Behind this cover a motor and gearbox give off about half a kilowatt, so it must let the fan's air through at least 60 cm² of openings, none wider than 6 mm. It hangs on a cabinet side whose corners, from the lower front one in mm, are (0, 0), (0, 893), (110, 893), (432, 753) and (479, 76); the side offers keyholes at (58, 824) and (58, 54), and 8 mm holes at (369, 674) and (408, 134), to be used from inside only. The cover may stand up to 46 mm out, people brush past it in a moulding shop, and 300 are made a year.

A flat sheet this large would drum and show its cut edges to passers-by. I fold a shallow tray from 1.5 mm DC01, laser-cut and powder-coated, which stands 30 mm off the cabinet side.

Four of its five edges slope back at 45°, so they have no square corner to catch clothing, and the folds stiffen the face. The bottom edge is folded square. The bevels have to be bent first and the square edge last. Small reliefs at the corners keep the folds apart until they are welded shut and dressed.

At the two lower corners the bevels' ends follow the bottom fold, which rises 9° toward the back. The front bevel therefore grows 4.4 mm longer toward its tip, and the back one 2.4 mm shorter. Sloped the other way, the front bevel would leave a gap that grows to 10 mm, over the 6 mm limit and too wide to weld, and the back one would jut 1.8 mm below the bottom fold. The bottom fold's tip reaches out 28 mm at each end, which leaves about 2 mm to weld; with 4 mm less reach it would be almost 4 mm.

The air passes through 81 clusters of five square holes, each 4.5 mm wide. That makes 405 × 20.25 mm² = 82 cm², above the 60 asked for, and each square is narrower than the 6 mm limit. The face has no fixing holes: the pegs and posts that reach the cabinet's holes are welded to its inside.

The part in FreeCAD (millimetres):

```python
"""Far cover: the cabinet side's lower front corner lies at x = 177, z = 96, and y = 0 is the inner side of the face."""

from math import cos, hypot, radians, sin, tan

import FreeCAD as App
import Part
from FreeCAD import Vector

SHEET = 1.5
BASE_Z = 96
CAB_LEFT = 177
CAB_TOP = 989
RIDGE_X = 287
EAVE_X = 609
ROOF_SLOPE, DOOR_LEAN, BELLY_RISE = 23.5, 4, 9
EAVE_Z = CAB_TOP - (EAVE_X - RIDGE_X) * tan(radians(ROOF_SLOPE))
COVER_BEVEL, COVER_LIFT = 30, 3
BEND_RELIEF, MITRE_GAP = 0.5, 0.4  # the corners are welded shut and dressed
VENT_CORNER, VENT_PITCH, VENT_COLUMNS, VENT_ROWS = (266.5, 252), (26.5, 31.5), 9, 18
VENT_SQUARE, VENT_SPREAD = 4.5, 8
VENTS = [(VENT_CORNER[0] + i * VENT_PITCH[0], VENT_CORNER[1] + j * VENT_PITCH[1]) for j in range(VENT_ROWS) for i in range(j % 2, VENT_COLUMNS, 2)]
Y = Vector(0, 1, 0)
Z = Vector(0, 0, 1)


def polar(radius, angle):
    return radius * cos(radians(angle)), radius * sin(radians(angle))


def bolt_circle(diameter, start=45):
    return [polar(diameter / 2, start + 90 * k) for k in range(4)]


def inset(line, by):
    """An open line of points, moved to its left with mitred corners."""
    points = [Vector(*p) for p in line]
    lefts = [Z.cross((b - a).normalize()) for a, b in zip(points, points[1:])]
    moved = [p + (m + n) * (by / (1 + m.dot(n))) for p, m, n in zip(points, [lefts[0], *lefts], [*lefts, lefts[-1]])]
    return [(p.x, p.y) for p in moved]


def flange(a, b, toward, t, angle, flat, spread=(0, 0), shoulder=(0, 0)):
    """A bend of inside radius t and its leaf, from the edge a to b of a sheet's inner face; spread widens the leaf's tip, shoulder all of it."""
    length = (b - a).length()if callable((b - a).Length) else (b - a).Length
    along = (b - a).normalize()
    outward = toward.cross(along)
    c, s = polar(1, angle)

    section = Part.Face(Part.makePolygon([a, b, b - toward * t, a - toward * t], True))
    bend = section.revolve(a + toward * t, along, angle)

    root = a + outward * (t * s) + toward * (t - t * c)
    up = outward * c + toward * s
    left, right = [[(0, 0), (step + wide * t / flat, t), (step + wide, flat)] for step, wide in zip(shoulder, spread)]
    outline = [(length + u, v) for u, v in right] + [(-u, v) for u, v in reversed(left)]
    leaf = Part.Face(Part.makePolygon([root + along * u + up * v for u, v in outline], True))
    return bend.fuse(leaf.extrude((outward * s - toward * c) * t))


def belly_z(x):
    return BASE_Z + (x - CAB_LEFT) * tan(radians(BELLY_RISE))


def down_to_belly(point, lift=0):
    """Where a line that leans like the door meets the cabinet's underside."""
    lean = tan(radians(DOOR_LEAN))
    drop = (point[1] - belly_z(point[0]) - lift) / (1 + lean * tan(radians(BELLY_RISE)))
    return point[0] + drop * lean, point[1] - drop


CAB_SIDE = [down_to_belly((EAVE_X, EAVE_Z)), (EAVE_X, EAVE_Z), (RIDGE_X, CAB_TOP), (CAB_LEFT, CAB_TOP), (CAB_LEFT, BASE_Z)]

setback = 2 * SHEET * tan(radians(45 / 2))
_, eave, ridge, top, (left, _) = inset(CAB_SIDE, COVER_BEVEL + setback)
lift = COVER_LIFT + 2 * SHEET
face = [down_to_belly(eave, lift), eave, ridge, top, (left, belly_z(left) + lift)]
reach = COVER_BEVEL - SHEET - 0.7
mitres = [DOOR_LEAN - BELLY_RISE, (90 - DOOR_LEAN - ROOF_SLOPE) / 2, ROOF_SLOPE / 2, 45, BELLY_RISE]  # the first and last follow the bottom fold
spreads = [reach * tan(radians(angle)) for angle in mitres]
shoulders = [BEND_RELIEF - MITRE_GAP / 2 + polar(SHEET, 45)[1] * tan(radians(angle)) for angle in mitres]
folds = [(90, reach - 2, (reach, reach))]
folds += [(45, hypot(reach, reach), *[(ends[k], ends[k - 1]) for ends in (spreads, shoulders)]) for k in range(1, 5)]
points = [Vector(x, 0, z) for x, z in face]
reliefs = [(points[k - 1] - a).normalize() * BEND_RELIEF for k, a in enumerate(points)]
edges = [(a + reliefs[k], points[k - 1] - reliefs[k]) for k, a in enumerate(points)]

wires = [Part.makePolygon(points, True)]
for x, z in VENTS:
    for dx, dz in [(0, 0), *bolt_circle(2 * VENT_SPREAD)]:
        corners = bolt_circle(hypot(VENT_SQUARE, VENT_SQUARE), 0)
        wires.append(Part.makePolygon([Vector(x + dx + u, 0, z + dz + v) for u, v in corners], True))
tray = Part.makeFace(wires, "Part::FaceMakerBullseye").extrude(Y * SHEET)
tray = tray.multiFuse([flange(*edge, Y * -1, SHEET, *fold) for edge, fold in zip(edges, folds)])

result = tray.removeSplitter()
Part.show(result)
```
